- Straightens the swirling air behind a fan and helps to cool the electric motor in the middle.
- Datum: the fan's axis, with z aft from the inlet lip.
- Neighbours: the motor housing at radius 59 and the duct's bore at radius 136.5. The part joins both.
- Room along the axis: z = 173 to 320. From z = 206 aft, cooling fins stand on the housing 6° to each side.
- The air arrives at about 30° to the axis and should leave along it. Half of the fans turn the other way.
- Load: eleven vanes share 84 N m, so each takes 84 / 11 / 0.098 = 78 N sideways.
- The housing can reach about 100 °C; the jet is near 45 °C.
- Quantity: 528 a year.

Heat must flow from the housing into the vane, so it is aluminium: 1.5 mm 5052-H32, laser-cut and bent between rolls. If all 78 N fell on the overhanging nose and bend, 17 mm ahead of the straight part, stress would be 78 × 17 / 29 = 46 MPa.

The vane spans 77.3 mm, which leaves 0.1 mm for glue at each end. An 8 mm straight nose meets the air at 30°. A bend of 50 mm radius then turns the air gently into a 96 mm straight part, which lies between the housing's fins.

The leaning nose stands 10.8 mm to one side, where the round duct is 0.4 mm closer. Both ends therefore taper by about 1 mm toward the nose. Because the taper is the same at both ends, the vane can be turned end for end for a fan of the other hand. One part then covers all 528.

CAD program (FreeCAD, mm):

```python
"""Guide vane."""

import FreeCAD as App
import Part
from FreeCAD import Vector
import math

BOND = 0.1  # bond line
DUCT_R = 136.5
STATOR_D = 112
GUIDE_T = 1.5
GUIDE_ANGLE = 30
GUIDE_BEND = 50
GUIDE_NOSE = 8
GUIDE_Z = (208, 304)

HOUSING_WAIST = STATOR_D / 2 + 3
GUIDE_SPAN, GUIDE_TAPER = DUCT_R - HOUSING_WAIST - 2 * BOND, 1


def make_guide_vane():
    """z counts from the inlet lip, but the z axis runs through the middle of the vane's span, 97.75 out from the fan's axis; x runs along the span.
    The nose leans to -y; turned end for end, the vane serves a fan of the other hand."""
    start, end = GUIDE_Z
    angle = math.radians(GUIDE_ANGLE)
    way = Vector(0, -math.sin(angle), -math.cos(angle))
    middle = GUIDE_BEND + GUIDE_T / 2
    x = GUIDE_SPAN / 2

    def on_bend(radius, turn):
        """A point on the bend, turned from its aft end toward the nose."""
        return Vector(-x, radius * math.cos(turn) - middle, start - radius * math.sin(turn))

    inner, outer = GUIDE_BEND, GUIDE_BEND + GUIDE_T
    a = Vector(-x, -GUIDE_T / 2, end)
    b, c, d = [on_bend(inner, t) for t in (0, angle / 2, angle)]
    e = d + way * GUIDE_NOSE
    h, g, f = [on_bend(outer, t) for t in (0, angle / 2, angle)]
    k = f + way * GUIDE_NOSE
    m = Vector(-x, GUIDE_T / 2, end)
    profile = Part.Wire([
        Part.LineSegment(a, b).toShape(),
        Part.Arc(b, c, d).toShape(),
        Part.LineSegment(d, e).toShape(),
        Part.LineSegment(e, k).toShape(),
        Part.LineSegment(k, f).toShape(),
        Part.Arc(f, g, h).toShape(),
        Part.LineSegment(h, m).toShape(),
        Part.LineSegment(m, a).toShape(),
    ])
    sheet = Part.Face(profile).extrude(Vector(GUIDE_SPAN, 0, 0))

    nose = on_bend(middle, angle) + way * GUIDE_NOSE
    half = [(x - GUIDE_TAPER, nose.z - 1), (x, start), (x, end)]
    corners = half + [(-px, pz) for px, pz in reversed(half)]
    points = [Vector(px, -GUIDE_BEND, pz) for px, pz in corners]
    outline = Part.Face(Part.makePolygon(points + points[:1]))
    return sheet.common(outline.extrude(Vector(0, 2 * GUIDE_BEND, 0)))


result = make_guide_vane()
Part.show(result)
```
